- Joins a fuse tube to the folding toggle on which it stands, and offers the nose by which a latch keeps the joint stiff.
- Datum: the hinge axis under the toggle; x toward the tube, z up.
- Tube: 28 mm outside, axis at x = 44, lower end at z = 7, open for the arc's blast. The liner inside 18 mm diameter must stay whole.
- Toggle: 12 mm thick, on a 6 mm pin at x = 13, z = 35. It folds by 40 degrees, until its horn meets the part 17.5 mm from the tube's axis.
- Latch: the toggle's heel is a flat at x = 10, from z = 10 to 16. Two teeth, 10 to 12 mm each side of the middle, press from the front at x = 16.4, z = 10.6, leaning 15 degrees. About 80 N in all.
- It also takes the jolt when the falling holder is stopped.
- Outdoors; 20,000 a year.

The jolt of each drop asks for a tough metal and the weather for one that does not rust, so this is aluminium bronze. Investment casting joins ring, arms and nose without a weld. Bore and pin holes are machined.

The ring is 35 mm outside, which puts its face where the toggle's horn expects it. It is 31 mm tall and bonded to the tube with 0.15 mm of glue all round. A cross pin through a block at the front only grooves the tube, so the liner stays whole.

Two arms, each 4.7 mm thick, straddle the toggle with 0.6 mm of play in all. Below them an 18 mm wide stem reaches down to the latch. Its flat back bears on the toggle's heel. On each side a round lug, 5 mm in diameter, stands out 3.5 mm for the tooth. Being round, the lugs meet the leaning teeth properly at whatever height the latch comes to rest.

CAD program (build123d, mm):

```python
"""Lower ferrule.

The origin is on the tube's axis, at the ring's lower face: x = 44, z = 20 from the hinge axis.
"""

from build123d import *

TUBE_X = 171
TUBE_D = 28
GLUE_PLAY = 0.3
FERRULE_D, FERRULE_BORE = 35, TUBE_D + GLUE_PLAY
BOTTOM_Z = -9
BOTTOM_H = 31
PIN_D = 4
PIN_X = 14.5
PIN_BOSS_D = 9
PIN_BOSS_L = 24
BOTTOM_PIN_Z = 17
BEAK_X = 21
PIVOT_X, PIVOT_Z = 127, -29
CAM_GAP = 25
HEEL_X = 10
KNEE = (13, 35)
TOGGLE_T = 12
ARM_W = 22
ARM_H = 13
ARM_PLAY = 0.6
FERRULE_KNEE = (PIVOT_X + KNEE[0] - TUBE_X, PIVOT_Z + KNEE[1] - BOTTOM_Z)
AXLE_HOLE = 6.1
LATCH, LATCH_R, LATCH_T = (14, 10), 2.5, 18  # a round lug at each side of the ferrule's nose
LATCH_STEM = [(HEEL_X, 15.5, 1), (HEEL_X, 7, 1), (16, 7, 2), (28, 20, 3), (31, 20), (31, 28.5), (22, 28.5)]
ON_BASE = (Align.CENTER, Align.CENTER, Align.MIN)


def outline(corners):
    """A face through corners (x, y) or (x, y, radius)."""
    with BuildSketch(mode=Mode.PRIVATE) as sketch:
        with BuildLine():
            Polyline([c[:2] for c in corners], close=True)
        make_face()
        for x, y, radius in (c for c in corners if len(c) == 3):
            fillet(sketch.vertices().sort_by_distance((x, y, 0))[0], radius)
    return sketch.sketch


def slab(corners, width, y=0):
    """A side outline, extruded evenly about y."""
    with BuildPart(mode=Mode.PRIVATE) as body:
        with BuildSketch(Plane.XZ.offset(-y)):
            add(outline(corners))
        extrude(amount=width / 2, both=True)
    return body.part


def lower_ferrule_body():
    with BuildPart() as hinge_side:
        with BuildSketch(Plane.XZ):
            with Locations((KNEE[0] + 12, KNEE[1])):
                SlotCenterToCenter(24, ARM_H)
        extrude(amount=ARM_W / 2, both=True)
        with Locations((KNEE[0], 0, KNEE[1])):
            Box(2 * FERRULE_D, TOGGLE_T + ARM_PLAY, ARM_H, mode=Mode.SUBTRACT)
        add(slab(LATCH_STEM, LATCH_T))
        with Locations((LATCH[0], 0, LATCH[1])):
            Cylinder(LATCH_R, CAM_GAP, rotation=(90, 0, 0))
    with BuildPart() as body:
        with BuildSketch(Plane.XY.offset(BOTTOM_PIN_Z)):
            add(outline([(8, -PIN_BOSS_L / 2), (BEAK_X, -PIN_BOSS_L / 2, 4), (BEAK_X, PIN_BOSS_L / 2, 4), (8, PIN_BOSS_L / 2)]))
        extrude(amount=PIN_BOSS_D / 2, both=True)
        fillet(body.edges().filter_by(Plane.XY), 2.2)
        Cylinder(FERRULE_D / 2, BOTTOM_H, align=ON_BASE)
        with Locations((PIVOT_X - TUBE_X, 0, PIVOT_Z - BOTTOM_Z)):
            add(hinge_side.part)
    return body.part


with BuildPart() as ferrule:
    add(lower_ferrule_body())
    Hole(FERRULE_BORE / 2)
    with Locations(Pos(PIN_X, 0, BOTTOM_PIN_Z) * Rot(X=90)):
        Hole(PIN_D / 2)
    with Locations(Pos(FERRULE_KNEE[0], 0, FERRULE_KNEE[1]) * Rot(X=90)):
        Hole(AXLE_HOLE / 2)

result = ferrule.part
```
